Both ends of a loom's cloth roll need a journal, and one design should serve left and right. The roll is an aluminium tube of 96 with a seat 87 in diameter and 40 deep; its end face is the datum. A split cast-iron cradle with a 35 bore lies from 5 to 35 beyond it. On the right a driver follows, with a slot 14.2 wide from 44 to 68, and turns the roll with up to 30 N m at under 4 rpm. On the left there is no driver. A full roll carries 250 kg of cloth, up to 60% of it on one end. The weaver takes off the cradles' upper halves, lifts the roll up and takes it out forward, several times a week. 800 a year, in damp air.

One turned piece does it: plug, collar, journal and a flat tang. The left end carries the same tang and leaves it idle, which saves a second part.

60% of 250 kg is 1.5 kN. On a journal of 35 x 30 that is 1.4 MPa, low enough to run straight in the cradle. I therefore choose free-cutting steel for quick turning and zinc-plate it against the damp. The zinc will rub off the journal, so that must be greased at each change of roll, against wear and rust.

The plug is 87.08 and 40 long, a press fit in the tube. A collar of 96 and 4.5 thick stops it, flush with the tube's outside, and leaves 0.5 to the cradle. The journal is 34.9.

Two milled flats leave a tang 14 thick from 42 to 66. It has 0.2 of play in the driver's slot and stops 2 short of its floor. Once the slot points up, the roll lifts out without any fastening to undo there.

CAD program (FreeCAD, mm):

```python
"""Cloth roll end; x runs outward along the roll, and the tube's end face lies at x = -90."""

import FreeCAD as App
import Part
from FreeCAD import Vector

SIDES = (-1, 1)
INNER = 1150
CLOTH_ROLL_D = 96
CLOTH_ROLL_HALF = 1060
CLOTH_PLUG = (87, 40)
CLOTH_JOURNAL = 35


def shaft(start, steps, lead=1):
    """A stepped shaft of (diameter, end), chamfered at both ends."""
    profile, at = [], start
    for diameter, end in steps:
        profile, at = profile + [(at, diameter / 2), (end, diameter / 2)], end
    first, last = profile[0][1], profile[-1][1]
    points = [(start, 0), (start, first - lead), (start + lead, first), *profile[1:-1], (at - lead, last), (at, last - lead), (at, 0)]
    wire = Part.makePolygon([Vector(x, r, 0) for x, r in points + points[:1]])
    return Part.Face(wire).revolve(Vector(0, 0, 0), Vector(1, 0, 0), 360)


def flats(shape, across, start, end):
    """Two parallel flats on a shaft along x."""
    for s in SIDES:
        y = min(s * across / 2, s * across * 2)
        shape = shape.cut(Part.makeBox(end - start, 1.5 * across, 4 * across, Vector(start, y, -2 * across)))
    return shape


end = CLOTH_ROLL_HALF - INNER
part = shaft(end - CLOTH_PLUG[1], [(CLOTH_PLUG[0] + 0.08, end), (CLOTH_ROLL_D, end + 4.5), (CLOTH_JOURNAL - 0.1, -24)])
part = flats(part, 14, -48, -24)  # the tang that the driver turns

result = part.removeSplitter()
Part.show(result)
```
